Chain that reaches a hoist's sheave twisted will not drop into the pockets. A roller at each end of the chain's wrap has to turn the links square: flat ones parallel to the sheave's axis, upright ones at right angles to it.

- Chain: 9 mm wire, links 30 mm wide, alternately flat and upright.
- The roller's axis lies 64 mm from that of the sheave, which is 84 mm across.
- It turns in 14.3 mm holes in two side plates, 6 mm thick and 50 mm apart. Covers lie against their outer faces.
- A curved chain guard ends beside it. The guard's 40 mm wide band comes within 20.8 mm of the roller's axis, and a 10 mm wide tongue in the middle within 10.5 mm.
- A stay bolt, 14 mm across, ties the plates together behind one of the two rollers. Its axis lies 27.0 mm from the roller's.
- The chain runs either way, often dusty, and knocks against the roller.

Quantity: 12,000 a year.

The chain's own shape gives the profile. Flat links run on two rims, 38 mm across and 34 mm wide overall, so a 30 mm link is carried on both sides. Upright links pass through a 12 mm groove between the rims, with 1.5 mm on each side of the wire. Sloped groove edges lead a crooked link in.

An upright link stands (30 - 9) / 2 = 10.5 mm proud of its flat neighbours. The groove is 11 mm deep, so the flat links still rest on the rims. The groove also takes the guard's tongue, which leaves no gap where a link could catch.

The 38 mm rims clear the sheave by 64 - 42 - 19 = 3 mm and the stay bolt by 27.0 - 7 - 19 = 1 mm. Rims of 40 mm would not clear the bolt: 27.0 - 7 - 20 = 0 mm, and the chain pushes the roller toward it, so that roller would rub or jam. The bottom of the groove is 16 mm across, which gives the 11 mm of depth: (38 - 16) / 2.

Roller and journals are one piece, turned from bar. The 14 mm journals run with 0.3 mm of play, and 18 mm shoulders keep the roller between the plates. Hard links knock on it, so it is 16MnCr5, carburised to 58 HRC and blackened.

The part in CadQuery (millimetres):

```python
"""Guide roller. Flat links run on its rims, upright ones in its groove."""

import cadquery as cq

GAP = 25
PLATE = 6
SIDE = GAP + PLATE
ROLLER_D = 38
ROLLER_W = 34
ROLLER_ROOT = 16
ROLLER_SHOULDER = 18
ROLLER_GROOVE = 12
ROLLER_HOLE = 14.3
FREE_HALF = GAP - 0.3

ROLLER_END = [(ROLLER_ROOT, ROLLER_GROOVE / 2), (ROLLER_D - 6, ROLLER_GROOVE / 2), (ROLLER_D, ROLLER_GROOVE / 2 + 3), (ROLLER_D, ROLLER_W / 2), (ROLLER_SHOULDER, ROLLER_W / 2),
              (ROLLER_SHOULDER, FREE_HALF), (ROLLER_HOLE - 0.3, FREE_HALF), (ROLLER_HOLE - 0.3, SIDE - 1), (ROLLER_HOLE - 1.3, SIDE - 0.5)]
profile = [(d, -z) for d, z in ROLLER_END[::-1]] + ROLLER_END

result = (
    cq.Workplane("XZ")
    .polyline([(0, profile[0][1]), *((d / 2, z) for d, z in profile), (0, profile[-1][1])])
    .close()
    .revolve(360, (0, 0, 0), (0, 1, 0))
)
```
